Job: carry torque from the winding key of a clockwork toy down to a small pinion, and turn backward as the toy runs.

Heights are from the upper face of the frame's lower lug, along the shaft's upright axis.
- Lower lug: 0.6 mm sheet with a 1.6 mm hole. The shaft must not lift out of it.
- Upper tab: 0.6 mm sheet with a 2.8 mm hole, from 12.8 to 13.4 mm.
- Pinion: stands on the lug, up to 12.55 mm; its bore fits a 2.2 mm square with corners rounded to 2.72 mm.
- Key: a sleeve for the same square, from 14.0 to 25.3 mm, closed round the shaft. It needs something to lock into near the top.
- The arbor below leaves 1.35 mm under the lug's upper face.

Worst torque is 340 N mm, in a safety test. Expect 30,000 a year.

The same square has to drive in the pinion and key and also turn in a round hole. Rounding its corners to 2.72 mm does this: the flats carry torque, and the corners are the journal, with 0.08 mm of play in the tab.

Cold-heading steel C10C is formed to this shape from wire with little waste. At 340 N mm the 2.2 mm square sees about 340 / (0.208 x 2.2³) = 153 MPa in shear.

The foot steps down to a 1.52 mm toe, so the shoulder stands on the lug. Below the sheet the toe is peened to a 2.2 mm head, which leaves 0.15 mm of end play and ends 1.05 mm below the lug's upper face, inside the room given.

The shaft is 24.4 mm long above the lug. A groove from 21.8 to 22.9 mm cuts only the corners, down to 2.2 mm, and gives the key its lock.

The model, in build123d:

```python
"""Winding shaft."""

from build123d import *

ARBOR_HEIGHT = 38.1
PLAY = 0.08
SQUARE_HOLE = 2.8
TOE_HOLE = 1.6
SQUARE, SQUARE_D = 2.2, SQUARE_HOLE - PLAY  # arbor and winding shaft: the round corners are the journal
END_CHAMFER = 0.25
SHEET, BEND_R = 0.6, 0.4
BEND_OUT = BEND_R + SHEET
WINDOW_FOOT = 2.0
LUG_TOP = WINDOW_FOOT + BEND_OUT
WINDING_TOP, GROOVE_TOP, GROOVE_WIDTH, GROOVE_D = 65.5, 64.0, 1.1, 2.2
TOE_LENGTH, TOE_HEAD_D, TOE_HEAD = 0.75, 2.2, 0.3  # peened under the lug


def round_part(profile):
    """A shaft from its half section: (radius, level) from one end to the other."""
    with BuildPart(mode=Mode.PRIVATE) as shaft:
        with BuildSketch(Plane.XZ):
            Polygon((0, profile[0][1]), *profile, (0, profile[-1][1]), align=None)
        revolve(axis=Axis.Z)
    return shaft.part


WINDING_FOOT = ARBOR_HEIGHT + LUG_TOP  # the shaft's shoulder and the pinion's boss stand on the lug
WINDING_LENGTH = WINDING_TOP - WINDING_FOOT
GROOVE_SPAN = (GROOVE_TOP - GROOVE_WIDTH - WINDING_FOOT, GROOVE_TOP - WINDING_FOOT)


def winding_shaft_profile(peened=False):
    toe, body, c = (TOE_HOLE - PLAY) / 2, SQUARE_D / 2, END_CHAMFER
    tail = TOE_LENGTH + TOE_HEAD * (TOE_HEAD_D / 2 / toe) ** 2 + c / 8
    head = [(TOE_HEAD_D / 2, -TOE_LENGTH - TOE_HEAD), (TOE_HEAD_D / 2, -TOE_LENGTH), (toe, -TOE_LENGTH)]
    return [*(head if peened else [(toe - c, -tail), (toe, c - tail)]),
            (toe, 0), (body - c, 0), (body, c), (body, WINDING_LENGTH - c), (body - c, WINDING_LENGTH)]


peened = True

with BuildPart() as shaft:
    add(round_part(winding_shaft_profile(peened)))
    Box(SQUARE, SQUARE, 3 * WINDING_LENGTH, mode=Mode.INTERSECT)
    with BuildSketch(Plane.XY.offset(GROOVE_SPAN[0])):
        Circle(SQUARE_D)
        Circle(GROOVE_D / 2, mode=Mode.SUBTRACT)
    extrude(amount=GROOVE_WIDTH, mode=Mode.SUBTRACT)

result = shaft.part
```
